Needed: 100 a year of a cross member that ties the two side plates of a winding machine's column together near the foot and also stops the falling head. The plates' inner faces are 144 mm apart, and each has a 9 mm hole for an M8 screw from outside, the two in line; a flat rubber buffer 20 mm across comes down 28 mm from the right-hand plate and must meet the member 10 mm above the holes' axis. The head weighs 7.7 kg and may arrive at 2 m/s, and if the buffer gives 10 mm its peak force is 7.7 × 2² / 0.010 = 3,080 N.

A round bar of 20 mm puts its top 10 mm above the screws' axis however it is turned, so the fitter has nothing to align. The bar is bright C45, faced to 144 mm, chamfered and tapped M8 at both ends, then plated. Its diameter needs no machining.

The buffer strikes 28 mm from one end. Taken as simply supported, the rod bends with 3,080 × 28 × 116 / 144 = 69,500 N mm. Over a section modulus of 785 mm³ that is 88 N/mm², well within what C45 bears. A 12 mm bar would see about 410 N/mm².

The threads are 16 mm deep, twice their diameter, and have 6 mm of steel round them. The square-faced ends set the distance between the side plates as the screws are tightened.

CAD program (FreeCAD, mm):

```python
"""Tie rod, drawn upright along z with the origin at mid-length; in the column it lies level between the side plates."""

import FreeCAD as App
import Part
from FreeCAD import Vector

BOTH = (-1, 1)
Z_RAIL_X = 82
SIDE_T = 20
COLUMN_IN = Z_RAIL_X - SIDE_T / 2
PITCH = {3: 0.5, 4: 0.7, 5: 0.8, 6: 1, 8: 1.25, 10: 1.5, 12: 1.75, 16: 2}


def bore(part, point, way, d, depth):
    return part.cut(Part.makeCylinder(d / 2, depth, point, way))


def tapped(part, point, way, m, depth):
    """Blind threads, with the core drill two pitches deeper."""
    part = bore(part, point, way, m, depth)
    return bore(part, point, way, m - PITCH[m], depth + 2 * PITCH[m])


def make_tie_rod():
    part = Part.makeCylinder(20 / 2, 2 * COLUMN_IN, Vector(0, 0, -COLUMN_IN))
    part = part.makeChamfer(0.5, [e for e in part.Edges if isinstance(e.Curve, Part.Circle)])
    for s in BOTH:
        part = tapped(part, Vector(0, 0, s * COLUMN_IN), Vector(0, 0, -s), 8, 16)
    return part


result = make_tie_rod()
Part.show(result)
```
